Each fork joint of a small walking robot is driven on one side and needs a plain pivot on the other. This part is that pivot. Distances are from the face of the boss on the servo case.

- Boss: 10 mm across, with an M2.5 thread 6 mm deep on its axis.
- Fork arm: aluminium sheet 1.5 mm thick, lying from 0.3 to 1.8 mm, with an 8.2 mm bore. It swings through up to 160° and must not come off.
- Screw: M2.5 x 6 button head, 4.7 mm across and 1.4 mm high.
- A cover passes 3.6 mm from the boss face; nothing may touch it. At the hip and ankle roll joints two bosses of the cover, 4.2 mm across, stand on the fork arm and turn with it, one on each side of the pivot, 7 mm from its axis.
- Radial load: about 30 N while the robot stands on one leg, 75 N when a hip stalls.
- No lubrication in service, dry rooms.
- 140,000 a year.

A dry pivot against a sheet-metal edge wants a slippery plastic, and 140,000 a year wants a mould: acetal, injection moulded.

The barrel is 8.0 mm across, 0.2 mm under the fork's bore. At 75 N the pressure is 75 / (8 × 1.5) = 6.3 MPa, modest for acetal. The barrel is 2.1 mm long, so with the screw tight the 1.5 mm arm keeps 0.6 mm of end play and is never clamped.

A 9.4 mm flange, 1 mm thick, overlaps the bore by 0.6 mm all round and holds the arm on. The total height is 3.1 mm, which leaves 0.5 mm under the cover. Beside the cover's bosses the flange has 7 − 2.1 − 4.7 = 0.2 mm, and still 0.1 mm when the load pushes the arm to one side, so it can't be made wider.

The screw head sits in a 5 mm recess on a 1 mm floor, 0.7 mm below the flange's face. That leaves 5 mm of screw in the 6 mm thread. A 0.3 mm chamfer keeps the barrel's end from catching.

The part in build123d (millimetres):

```python
"""Idler bush."""

from build123d import *

BUSH_D, BUSH_FLANGE_D, BUSH_LENGTH, BUSH_FLANGE, BUSH_FLOOR = 8.0, 9.4, 2.1, 1.0, 1.0

top = BUSH_LENGTH + BUSH_FLANGE
with BuildPart() as bush:
    with BuildSketch(Plane.XZ):
        Polygon((1.35, 0), (BUSH_D / 2 - 0.3, 0), (BUSH_D / 2, 0.3), (BUSH_D / 2, BUSH_LENGTH), (BUSH_FLANGE_D / 2, BUSH_LENGTH), (BUSH_FLANGE_D / 2, top),
                (2.55, top), (2.5, BUSH_FLOOR), (1.35, BUSH_FLOOR), align=None)
    revolve(axis=Axis.Z)

result = bush.part
```
